This gear passes a planetary reducer's torque to the next gear of a track drive. It turns at 30 rpm in grease.

Axial places are in mm from the shoulder of the reducer's shaft:
- Shaft: 22 diameter, 51.5 long, with a key 6 wide that stands 13.5 from the axis.
- Mating gear: module 2, 20 degrees, 18 teeth, from 12.8 to 44.2, at a centre distance of 44.
- Outboard ball bearing, bore 35, width 10, starting at 44.5. It must carry the gear's free end.
- Gear pocket, 59 diameter, from 12.5 to 44.5. Before it the housing narrows to 50.

Peak torque is 166 N m. The gear must seat against the shaft's shoulder. 400 are needed a year, and they should last the truck's life.

A centre distance of 44 with an 18-tooth mate leaves 26 teeth. At peak the tooth force is 166 / 0.026 = 6.4 kN. On a 30 mm face that bends the tooth root with roughly 310 MPa, so I use 16MnCr5, hobbed soft and then case-hardened. The teeth run from 13.5 to 43.5 mm, inside the mate's width.

A 40 mm hub fills the length from the shaft's shoulder to the bearing. It passes the 50 mm opening and gives the bearing's inner ring a face to sit on. Beyond it the part steps down to a 35 mm journal, 10 mm long. The bearing's load therefore goes through the gear itself and not through the end of the reducer's shaft.

The keyway reaches 13.8 mm from the axis. That clears the key and leaves 3.4 mm of steel between its corners and the journal's surface. Bore and journal are ground after hardening, since both are fits and the heat moves them.

CAD program (CadQuery, mm):

```python
"""Pinion."""

import math
import cadquery as cq

TRACK_X = 203
RAIL_W = 50
RAIL_IN = TRACK_X - RAIL_W / 2
WALL_T = 5
BEARINGS = {608: (8, 22, 7), 6000: (10, 26, 8), 6003: (17, 35, 10), 6205: (25, 52, 15), 6907: (35, 55, 10)}  # bore, outside, width
HOUSING_T = 12
HOUSING_X = RAIL_IN - WALL_T - HOUSING_T
MODULE, PRESSURE_ANGLE, BACKLASH, GEAR_W, GEAR_GAP = 2, 20, 0.1, 30, 1
PINION_TEETH = 26
PINION_SHOULDER_D = 40
OUTPUT_D = 22
OUTPUT_SHOULDER = 3.5
OUTPUT_KEY = (6, 50)
OUTPUT_KEYWAY_TOP = 13.8
MOUNT_X = 113
MOUNT_T = HOUSING_X - MOUNT_X
PINION_HUB = MOUNT_T - OUTPUT_SHOULDER  # from the shoulder of the reducer's shaft to the outboard bearing
PINION_LEN, PINION_FLANK = PINION_HUB + BEARINGS[6907][2], PINION_HUB - GEAR_GAP - GEAR_W


def half_section(*points):
    """Half the section of a round piece, as (radius, height)."""
    return cq.Workplane("XZ").polyline(points).close()


def tip_radius(teeth):
    return MODULE * (teeth / 2 + 1)


def gear(teeth, width):
    """Involute teeth, with a gap on +x."""
    pitch, pressure = MODULE * teeth / 2, math.radians(PRESSURE_ANGLE)
    base, root, beyond = pitch * math.cos(pressure), pitch - 1.25 * MODULE, tip_radius(teeth) + 0.2

    def flank(r):
        roll = math.acos(min(base / r, 1))
        half_gap = (math.pi * MODULE / 2 + BACKLASH) / (2 * pitch) + math.tan(roll) - roll - math.tan(pressure) + pressure
        return r * math.cos(half_gap), r * math.sin(half_gap)

    start = max(base, root + MODULE / 2)
    upper = [flank(root), *[flank(start + (beyond - start) * (k / 4) ** 1.5) for k in range(5)]]
    lower = [(x, -y) for x, y in upper]
    gap = (
        cq.Workplane("XY")
        .moveTo(beyond + MODULE, 0)
        .lineTo(*upper[-1])
        .spline(upper[-2:0:-1], includeCurrent=True)
        .lineTo(*upper[0])
        .lineTo(*lower[0])
        .lineTo(*lower[1])
        .spline(lower[2:], includeCurrent=True)
        .close()
        .extrude(width)
        .edges("|Z")
        .edges("<X")
        .fillet(0.45 * MODULE)
    )
    blank = cq.Workplane("XY").circle(tip_radius(teeth)).extrude(width)
    for k in range(teeth):
        blank = blank.cut(gap.rotate((0, 0, 0), (0, 0, 1), 360 * k / teeth))
    return blank


def bore_section(d, length):
    """A through bore with a lead-in at each end."""
    r = d / 2
    return half_section((0, 0), (r + 0.4, 0), (r, 0.4), (r, length - 0.4), (r + 0.4, length), (0, length))


seat, shoulder = BEARINGS[6907][0] / 2, PINION_SHOULDER_D / 2
# a bearing at its outer end takes 70% of the tooth load, and the reducer's own the rest, 2 kN at peak
pinion = half_section(
    (0, 0),
    (shoulder - 0.5, 0),
    (shoulder, 0.5),
    (shoulder, PINION_HUB),
    (seat, PINION_HUB),
    (seat, PINION_LEN - 0.5),
    (seat - 0.5, PINION_LEN),
    (0, PINION_LEN),
).revolve(360, (0, 0, 0), (0, 1, 0))
pinion = pinion.union(gear(PINION_TEETH, GEAR_W).translate((0, 0, PINION_FLANK)))
pinion = pinion.cut(bore_section(OUTPUT_D, PINION_LEN).revolve(360, (0, 0, 0), (0, 1, 0)))
keyway = cq.Workplane("XY").box(OUTPUT_KEYWAY_TOP, OUTPUT_KEY[0], PINION_LEN, centered=(False, True, False))
pinion = pinion.cut(keyway)

result = pinion
```
